This gear drives the hollow waist reducer of a welding robot. Its datum is the end face of the reducer's input: 100 mm outside, 74 mm bore, with six M6 threads 12 deep on an 87 mm circle. The input stands 17 mm out of the reducer's case. A fixed cable sleeve of 70 mm passes through the middle.

The driving pinion has 30 teeth of module 2 and 20 degrees. Its axis is 114 mm away, and its teeth stand from 19 to 40 mm above the datum. The housing's ceiling is at 43 mm, and the room round the gear has 92 mm radius. The ratio is 2.8.

The motor puts up to 43 N m on the gear, reversing, at up to 1,050 rpm in grease. Peak torque is 56 N m, when a stop drops the motor's 20 N m brake on the moving arm. Backlash in service should be 0.08 to 0.15 mm, because it shows at the torch; heat treatment may take up to 0.12 mm of what is cut. Quantity: 300 a year.

A ratio of 2.8 on 30 teeth gives 84 teeth, 168 mm pitch diameter, which suits the 114 mm centres. Peak tooth force is 56 / 0.084 = 667 N. On an 18 mm face that is only some 43 MPa at the root, so strength isn't the issue; wear is, because it would open the backlash. Hence 16MnCr5, turned, hobbed, case-hardened and ground. Without grinding, teeth hobbed 0.1 mm thin on both gears would start the pair at 0.2 mm and keep at least 0.08 after hardening. But where the quench takes less than 0.05 mm, more than 0.15 stays: the pair could exceed its upper limit by up to 0.05 mm. So I have these teeth hobbed with 0.1 mm left on each flank, hardened, then ground until each tooth is 0.05 to 0.065 mm thinner than nominal; they are drawn 0.06 mm thinner. I ask the pinion's designer for the same on the pinion. At 114 mm centres the pair then has 0.10 to 0.13 mm, 0.02 mm inside either limit. Neither gear should be made before the pinion is changed too: hobbed 0.1 mm thin and left unground, it could still bring the pair to 0.1 + 0.065 = 0.165 mm, over the upper limit.

The teeth run from 20 to 38 mm above the input's face, inside the pinion's length at both ends. A 108 mm hub bridges the 20 mm below them and ends in a 4 mm deep register, bored 100 H7, that centres the gear on the input. The quench would pull that bore out of its 0.035 mm tolerance, so the register and its seating face keep 0.2 mm of stock and are turned to size after hardening, true to the teeth and before these are ground. The bore is 74 mm, 2 mm clear of the sleeve all round. Six screw holes have counterbores 7 mm deep, so the 6 mm heads stay below the top face. Only 1 mm of wall stands between each counterbore and the bore, and a case from both sides would make it brittle right through, so both are masked before carburising.

CAD program (FreeCAD, mm):

```python
"""Centre gear. z = 0 is the underside of the teeth, 20 mm above the end face of the reducer's input; +z points away from the reducer."""

import math
import FreeCAD as App
import Part
from FreeCAD import Vector

Z = Vector(0, 0, 1)
STOCK = 3  # how far above its face a counterbore or a through thread is cut
LEAD_IN = 0.5
CLEAR = {3: 3.4, 4: 4.5, 5: 5.5, 6: 6.6, 8: 9, 10: 11, 12: 13.5, 16: 17}


def polar(r, angle, z=0):
    return Vector(r * math.cos(math.radians(angle)), r * math.sin(math.radians(angle)), z)


def evenly(n, start=0):
    return [start + 360 * k / n for k in range(n)]


WAIST_OUTPUT = (160, 50)  # diameter, height above the seat
WAIST_SHAFT = (100, 74, -39, 20)  # input: diameter, bore, lower end, upper end
WAIST_SEAT = 76
WAIST_FLANGE = WAIST_SEAT + WAIST_OUTPUT[1]
GEAR_MODULE = 2
GEAR_TEETH = 84
BACKLASH = 0.06  # off each tooth's thickness, which is ground after hardening to 0.05 to 0.065 under nominal
GEAR_Z = 185
GEAR_WIDTH = 18
GEAR_BOLTS, GEAR_HUB = (87, evenly(6)), (108, 4)


def turned(profile):
    """(radius, height) revolved about z."""
    points = [Vector(r, 0, z) for r, z in profile]
    return Part.Face(Part.makePolygon(points + points[:1])).revolve(Vector(0, 0, 0), Z, 360)


def gear_outline(teeth):
    """Involute teeth of 20 degrees, one of them on +x."""
    pitch = GEAR_MODULE * teeth / 2
    base, tip, root = pitch * math.cos(math.radians(20)), pitch + GEAR_MODULE, pitch - 1.25 * GEAR_MODULE
    involute = lambda r: math.degrees(math.sqrt((r / base) ** 2 - 1) - math.acos(base / r))
    half = lambda r: 90 / teeth - math.degrees(BACKLASH / 2 / pitch) + involute(pitch) - involute(r)
    start = max(base + 0.3, root + 0.5)
    flank = [(r, half(r)) for r in (start + (tip - start) * k / 4 for k in range(5))]
    foot = half(start) + math.degrees(0.55 * (start - root) / root)
    edges = []
    for a in evenly(teeth):
        rising, falling = [polar(r, a - h) for r, h in flank], [polar(r, a + h) for r, h in flank[::-1]]
        curves = [
            Part.LineSegment(polar(root, a - foot), rising[0]),
            Part.Arc(*rising[::2]),
            Part.LineSegment(rising[-1], falling[0]),
            Part.Arc(*falling[::2]),
            Part.LineSegment(falling[-1], polar(root, a + foot)),
            Part.LineSegment(polar(root, a + foot), polar(root, a + 360 / teeth - foot)),
        ]
        edges += [c.toShape() for c in curves]
    return Part.Face(Part.Wire(edges))


HUB_FILLET = 0.8
GEAR_FOOT = WAIST_FLANGE - WAIST_SHAFT[2] - GEAR_Z  # the face that bears on the reducer's input, below the teeth
HUB_END = GEAR_FOOT - GEAR_HUB[1]

gear = gear_outline(GEAR_TEETH).extrude(Z * GEAR_WIDTH)
hub = Part.makeCylinder(GEAR_HUB[0] / 2, -HUB_END, Vector(0, 0, HUB_END))
gear = gear.fuse(hub).removeSplitter()
corner = [e for e in gear.Edges
          if isinstance(e.Curve, Part.Circle)
          and abs(e.Curve.Radius - GEAR_HUB[0] / 2) < 1e-6
          and abs(e.CenterOfMass.z) < 1e-6]
gear = gear.makeFillet(HUB_FILLET, corner)

# The seat on the reducer's input, with its lead-in, and the bore
seat, bore = WAIST_SHAFT[0] / 2, WAIST_SHAFT[1] / 2
gear = gear.cut(turned([
    (0, HUB_END), (seat + LEAD_IN, HUB_END), (seat, HUB_END + LEAD_IN), (seat, GEAR_FOOT),
    (bore, GEAR_FOOT), (bore, GEAR_WIDTH + STOCK), (0, GEAR_WIDTH + STOCK),
]))

# Counterbored M6 clearance holes
head, head_depth = 11, 7
for angle in GEAR_BOLTS[1]:
    r = GEAR_BOLTS[0] / 2
    gear = gear.cut(Part.makeCylinder(CLEAR[6] / 2, GEAR_WIDTH - GEAR_FOOT + 2, polar(r, angle, GEAR_FOOT - 2)))
    gear = gear.cut(Part.makeCylinder(head / 2, head_depth + STOCK, polar(r, angle, GEAR_WIDTH - head_depth)))

result = gear
Part.show(result)
```
